Join a plastic wheel hub to a gearmotor shaft. 6,000 a year.

All distances in mm along the shaft, from the motor's face:

- Shaft: 4 mm, 12 long, with a flat 3.5 across from 2.8 on.
- The motor's pilot, 7 mm in diameter, ends at 2.5. The sheet that holds the motor ends at 2.
- Two screw heads, 5.6 mm across, sit 8.5 off the axis and reach to 4.4.
- The hub's seat runs from 9.5 to 17.5, with an 11.9 mm bore at its far end, which draft opens to 12.03 mm behind a 0.8 mm lead-in.

The drive gives 0.35 N m, and 0.8 N m when the wheel jams. The tyre carries up to 12 N at 16.5. The wheel must come off for repair. It runs close to the floor, where hair winds itself round shafts.

A plastic bore on a 4 mm D shaft would wear under reversing torque, so a steel bush spreads the load. I turn it from free-cutting stainless 303, which needs no plating.

- The body is 12 mm across. A straight knurl on its last 8 mm bites into the hub: 0.8 N m at 6 mm radius is 133 N, shared all round by 64 teeth. A plain 12 mm length would be loose by 0.03 mm near the bore's mouth, so the knurl stands 12.3 mm across and bites 0.14 to 0.2 mm a side. It is rolled on the 12 mm body at 0.6 mm pitch, which raises the diameter by half the pitch.
- An M3 set screw at 6.9 mm bears on the shaft's flat. It lies outside the hub, so a key reaches it and the wheel comes off.
- The nose is only 10 mm across up to 4.8 mm, which clears the motor's screw heads by 0.7 mm.
- The end is counterbored to 7.6 mm. This lip starts at 2.3 mm and overlaps the motor's pilot by 0.2 mm, so hair finds no open shaft.
- The bore is 4.02 mm, a close sliding fit.

CAD program (CadQuery, mm):

```python
"""Wheel bush. Built from the motor's face. Its set screw bears on the shaft's flat, and its knurl drives the hub."""

import math
import cadquery as cq

MOTOR_PILOT_D = 7
SHAFT_D = 4
BUSH_D, BUSH_NOSE_D, BUSH_BORE, BUSH_LIP_D = 12, 10, SHAFT_D + 0.02, MOTOR_PILOT_D + 0.6
BUSH_START = 2.3
BUSH_LIP = 3.3
BUSH_NOSE = 4.8
SET_SCREW_AT = 6.9
BUSH_SEAT = 9.5
BUSH_END = 17.5
KNURL_D, KNURL_TEETH, KNURL_DEPTH = 12.3, 64, 0.3  # straight, 0.6 pitch, rolled on the 12 mm body


def sin(angle):
    return math.sin(math.radians(angle))


def cos(angle):
    return math.cos(math.radians(angle))


def ring_of(radius, angles):
    return [(radius * cos(a), radius * sin(a)) for a in angles]


bush = (
    cq.Workplane("XY", origin=(0, 0, BUSH_START))
    .circle(BUSH_NOSE_D / 2)
    .extrude(BUSH_NOSE - BUSH_START)
    .faces(">Z")
    .workplane()
    .circle(BUSH_D / 2)
    .extrude(BUSH_SEAT - BUSH_NOSE)
)

# knurl that bites into the hub
knurl = (
    cq.Workplane("XY", origin=(0, 0, BUSH_SEAT))
    .polyline([ring_of(KNURL_D / 2 - k % 2 * KNURL_DEPTH, [180 * k / KNURL_TEETH])[0] for k in range(2 * KNURL_TEETH)])
    .close()
    .extrude(BUSH_END - BUSH_SEAT)
)
bush = bush.union(knurl)

bush = bush.faces("<Z").workplane().hole(BUSH_BORE)  # 4 mm motor shaft
bush = bush.faces("<Z").workplane().hole(BUSH_LIP_D, BUSH_LIP - BUSH_START)  # lip that keeps hair out
bush = bush.cut(cq.Workplane("XZ", origin=(0, 0, SET_SCREW_AT)).circle(3 / 2).extrude(-BUSH_D))  # M3

result = bush
```
